- Joins a landing leg to its skid on a drone that gets hard landings.
- Datum: the skid's axis, where the leg's axis meets it at a right angle.
- Skid: 12 mm tube, running through.
- Leg: 18 mm tube with a 1 mm wall, its end 8 mm above the datum, measured along the leg. It leans 18° from upright, across the skid.
- The ground is 12 mm below the datum, and the skid's ends with their rubber feet give 4 mm on landing. The joint must not strike first.
- On the rear legs a battery hanger stands on the joint's top face, 42 mm up the leg.
- Touch-down: 290 N up the leg, and 200 N down from the hanger.
- Both tubes must come out with hand tools, undrilled.
- 480 pieces a year.

Two tubes at a right angle, both clamped and both removable, call for a split body. At 480 a year its shape is cheapest printed in PA12 powder.

One 1.5 mm slit runs up from the skid's axis and divides the body into two cheeks. Four M3 bolts cross it, 13.5 mm either side of the leg. The lower pair sits just above the skid and the upper pair at 31 mm. The skid's bore is 12 mm without play and the leg's is 18.3 mm, so the lower bolts grip the skid before the upper ones close on the leg.

The leg stands on a floor at 8 mm. Its end has 53 mm² of metal, of which 50 mm² bear beside the slit, so 290 N presses the nylon with about 5.8 MPa. Round the skid the body is only 16 mm across, which leaves exactly those 4 mm above the ground. Higher up it widens to 25 mm, giving the hanger a flat ring to stand on. Round pockets, 8 mm wide, take heads and nuts.

The model, in CadQuery:

```python
"""Skid tee."""

import cadquery as cq

M3_CLEAR = 3.4
NUT_ROOM = 8
SKID_D = 12
LEG_D = 18
LEG_START = 8
TEE_H, TEE_L, TEE_BOSS_D, TEE_BOLT_Y, TEE_BOLT_Z, TEE_PAD = 42, 38, 16, 13.5, (10.5, 31), 7
TEE_SLIT, TEE_LEG_PLAY = 1.5, 0.3  # the lower bolts close on the skid before the upper ones close on the leg
SADDLE_D = 25
SIDES = (1, -1)


def turned(corners, plane="XZ"):
    """Revolves a profile of (radius, height) about the plane's upright axis."""
    return cq.Workplane(plane).polyline(corners).close().revolve(360, (0, 0), (0, 1))


def bore(d, start, end, size=0.5):
    """The profile of a bore with a lead-in chamfer at its end."""
    return [(0, start), (d / 2, start), (d / 2, end - size), (d / 2 + size, end), (0, end)]


TEE_BOLTS = [(s * TEE_BOLT_Y, z) for s in SIDES for z in TEE_BOLT_Z]

y, z = TEE_BOLT_Y, TEE_BOLT_Z[1]
saddle = turned([(0, 0), (TEE_BOSS_D / 2 - 0.5, 0), (SADDLE_D / 2, 12), (SADDLE_D / 2, TEE_H - 1.5), (SADDLE_D / 2 - 1.5, TEE_H), (0, TEE_H)])
boss = cq.Workplane("XZ").cylinder(TEE_L, TEE_BOSS_D / 2)
pads = (
    cq.Workplane("XY", origin=(0, 0, (2 + z) / 2))
    .box(2 * TEE_PAD, 2 * (y + 4.5), z - 2 + 2 * 4.5)
    .edges("|X")
    .fillet(4.5)
)
slit = cq.Workplane("XY").box(TEE_SLIT, 2 * TEE_L, TEE_H, centered=(True, True, False))

tee = (
    saddle.union(boss)
    .union(pads)
    .cut(slit)
    .cut(turned(bore(LEG_D + TEE_LEG_PLAY, LEG_START, TEE_H)))
)

skid_bore = bore(SKID_D, 0, TEE_L / 2)[2:4]
tee = tee.cut(
    turned(
        [(0, -TEE_L / 2)]
        + [(r, -h) for r, h in reversed(skid_bore)]
        + skid_bore
        + [(0, TEE_L / 2)],
        "XY",
    )
)

bolts = cq.Workplane("YZ", origin=(-TEE_PAD, 0, 0)).pushPoints(TEE_BOLTS).circle(M3_CLEAR / 2).extrude(2 * TEE_PAD)
tee = tee.cut(bolts)
for s in SIDES:
    nuts = (
        cq.Workplane("YZ", origin=(s * TEE_PAD, 0, 0))
        .pushPoints(TEE_BOLTS)
        .circle(NUT_ROOM / 2)
        .extrude(s * (SADDLE_D - TEE_PAD))
    )
    tee = tee.cut(nuts)

result = tee
```
